Two upright plywood side plates of a toy walker, 2.5 mm thick, must be joined 37.5 mm apart by a single part. Pupils push it in by hand and secure each side with one screw.

Take the middle between the sides, at the screws' line, as datum. Each side plate has two slots, 8.3 mm long and 2.6 mm wide, centred 11 mm before and behind that line. A blunt 2.3 × 7 mm tapping screw comes through each side plate on the line, pointing inward. Along the slots' direction there is room for 20.75 mm toward the gearbox and 20.5 mm toward the bushes. A foam cushion on the gearbox, 1 mm thick, takes up part of that room and must lean on the part, so that the gearbox doesn't rattle.

The joint should hold without rattle before the screws go in, although cut sizes vary a little. It carries a toy of 150 g, plus knocks. 20,000 a year, used indoors.

A flat plate with tabs does this job, so it is laser-cut from the same 2.5 mm plywood as the sides. The body is 40 × 37.5 mm, and its long edges set the spacing. One short edge, 20 mm from the datum, leaves 0.75 mm for the gearbox's cushion and so squeezes it by 0.25 mm.

Four tabs, 8.5 mm wide, are 0.2 mm longer than their slots. Solid wood would crush or refuse to enter. Two L-shaped slits in each tab, one pass of the beam wide, free its outer fingers, which spring inward and then press on the slot's ends. Chamfers of 0.3 mm lead the tabs in.

A screw driven into the edge of thin plywood would split it. Each screw instead runs into an open slot 1.5 mm wide and 5 mm deep and cuts its thread in both walls. Of its 7 mm, 2.5 pass the side plate and 0.5 are point, so 4 mm bite.

CAD program (CadQuery, mm):

```python
"""Cross plate. It lies on z = 0, so the brief's datum is at z = 1.25, in the middle of its thickness."""

import cadquery as cq

PLY = 2.5
BODY_GAP = 37.5  # between the body plates
CROSS_L = 40
TAB_W = 8.5
TAB_PITCH = 22
SLIT_W = 0.15  # one pass of the beam; a tab's two slits close by 0.2 in all, and its outer fingers spring against the slot's ends
SLIT_PITCH = 4
SLIT_REACH = 2.5
SCREW_SLOT_W = 1.5
SCREW_SLOT_L = 5
LEAD_IN = 0.3
TABS = [-TAB_PITCH / 2, TAB_PITCH / 2]
BODY_IN = BODY_GAP / 2
BODY_OUT = BODY_IN + PLY


def cross_outline():
    """X runs along the slots toward the bushes, Y from side plate to side plate."""
    return (
        cq.Sketch()
        .rect(CROSS_L, BODY_GAP)
        .push([(tab, 0) for tab in TABS])
        .rect(TAB_W, 2 * BODY_OUT)
        .reset()
        .clean()
        .vertices(">Y or <Y")
        .chamfer(LEAD_IN)
        .reset()
        .push([(0, -BODY_IN), (0, BODY_IN)])
        .rect(SCREW_SLOT_W, 2 * SCREW_SLOT_L, mode="s")
        .reset()
    )


def slit_paths():
    """Two L-shaped slits in each tab: its mouth, its corner and its end."""
    paths = []
    for side in (1, -1):
        for tab in TABS:
            for hand in (1, -1):
                x, root = tab + hand * SLIT_PITCH / 2, side * (BODY_IN - SLIT_REACH)
                paths.append([(x, side * BODY_OUT), (x, root), (x + hand * SLIT_REACH, root)])
    return paths


plate = cq.Workplane("XY").placeSketch(cross_outline()).extrude(PLY)
for path in slit_paths():
    for (x0, y0), (x1, y1) in zip(path, path[1:]):
        plate = plate.cut(
            cq.Workplane("XY")
            .center((x0 + x1) / 2, (y0 + y1) / 2)
            .rect(abs(x1 - x0) + SLIT_W, abs(y1 - y0) + SLIT_W)
            .extrude(PLY)
        )

result = plate
```
